Design the contact that grips one blade of an NH000 fuse and leads 100 A to the switch contacts behind it. Stay within 3.5 A/mm². We need 60,000 a year.

Measure z outwards from the fuse's middle and y backwards from the plane of the fixed contact tips.

- The blade is 6 mm thick. It leaves the fuse body at z 27 and ends at 39.25. Grip it at y −30.7; it is pushed in from the front.
- A steel clip, 8 mm wide, will wrap round the back of the grip, as far as y −9.6, and squeeze it from both sides at about y −28.5, so the conductor need not be a spring.
- The fuse rests on a floor whose back is at y −12.55, up to z 27.5.
- Two tips, 4.5 mm in diameter, stand on y = 0 at z 18.5, 3 mm either side of the middle, facing back. A fault presses them forward with 45 N.
- The terminal's copper, 2.5 mm thick, begins at z 31.7 and runs outwards along the front of that plane. Keep 8 mm of air.

Two moulded shells, 28 mm wide inside, hold it and can be ribbed to suit.

Grip and tail are one piece of 2 mm copper, so the current crosses no joint between blade and tips. It is blanked as a T, folded and silver plated.

The grip is a U, 8.2 mm wide, from z 28.5 to 36.7. Its legs close to 5.0 mm, so a 6 mm blade spreads each by 0.5 mm. They flare to about 8.3 mm at the front to lead the blade in. Each leg has 8.2 × 2 = 16.4 mm² for 50 A, or 3.0 A/mm².

The tail is 15 mm wide: 30 mm² and 3.3 A/mm². It runs inwards behind the fuse's floor, turns back at z 12 and then outwards to the tips. A shorter way would be to turn back just outside the tips. But with this strip's bend the copper would then reach z 24.3, only 7.4 mm from the terminal. Folded this way it ends at 21.3 and leaves 10.4 mm. The grip is nearer: its back, at y −10.5, stands 8.0 mm in front of the terminal's face at y −2.5. That has nothing to spare, and the clip behind the grip takes 0.9 mm of it. The 7.1 mm left is too little, so a rib of the shells must part them, its halves lapped where the shells meet. The fold also leaves 8.5 mm inside for a rib that backs the tips.

The part in OpenSCAD (millimetres):

```openscad
// Fuse jaw. Here y is the brief's z, outwards from the fuse's middle,
// and z runs forwards from the back of the grip, at the brief's y = -10.5.

$fn = 96;
eps = 0.01;

JAW_T = 2;
JAW_R = 1.6;
TAIL_W = 15;
// IEC 60269-2 NH000: jaws 57 apart, 5 open for blades 6 x 15
JAW_Y = -10.5;
JAW_Z = 28.5;
JAW_W = 8.2;
RISER_Z = 12;
TAIL_END = 21.3;
JAW_LEG = [[11.6, 1], [3.35, 20], [5.1, 26.8]];
TAIL = [[RISER_Z, JAW_T / 2], [RISER_Z, JAW_Y + JAW_T / 2], [TAIL_END, JAW_Y + JAW_T / 2]];

function unit(v) = v / norm(v);
function left_of(v) = [-v.y, v.x];
function reversed(points) = [for (i = [len(points) - 1 : -1 : 0]) points[i]];
function and_left(points) = concat([for (p = reversed(points)) [-p.x, p.y]], points);

// The arc round corner p, from direction d1 to d2, moved s to the left of a centre line of radius r.
function bend(p, d1, d2, r, s) =
    let (
        a = atan2(cross(d1, d2), d1 * d2),
        turn = sign(a),
        centre = p + unit(d2 - d1) * r / cos(a / 2),
        start = atan2(d1.y, d1.x) - turn * 90,
        n = ceil($fn * abs(a) / 360)
    )
    [for (k = [0 : n])
        centre + (r - turn * s) * [cos(start + a * k / n), sin(start + a * k / n)]];

// One edge of a bent strip, s to the left of its centre line.
function edge(points, r, s) =
    let (
        last = len(points) - 1,
        d = [for (i = [0 : last - 1]) unit(points[i + 1] - points[i])]
    )
    concat(
        [points[0] + s * left_of(d[0])],
        [for (i = [1 : last - 1]) each bend(points[i], d[i - 1], d[i], r, s)],
        [points[last] + s * left_of(d[last - 1])]
    );

// The section of a bent strip, from its centre line and inside radius.
module strip(points, t, r) {
    polygon(concat(
        edge(points, r + t / 2, t / 2),
        reversed(edge(points, r + t / 2, -t / 2))
    ));
}

module jaw() {
    translate([0, JAW_Z + JAW_W, 0])
        rotate([90, 0, 0])
            linear_extrude(JAW_W)
                strip(and_left(JAW_LEG), JAW_T, JAW_R);

    // The tail runs into the jaw by eps
    rotate([90, 0, 90])
        linear_extrude(TAIL_W, center = true)
            strip(concat([[JAW_Z + eps, JAW_T / 2]], TAIL), JAW_T, JAW_R);
}

jaw();
```
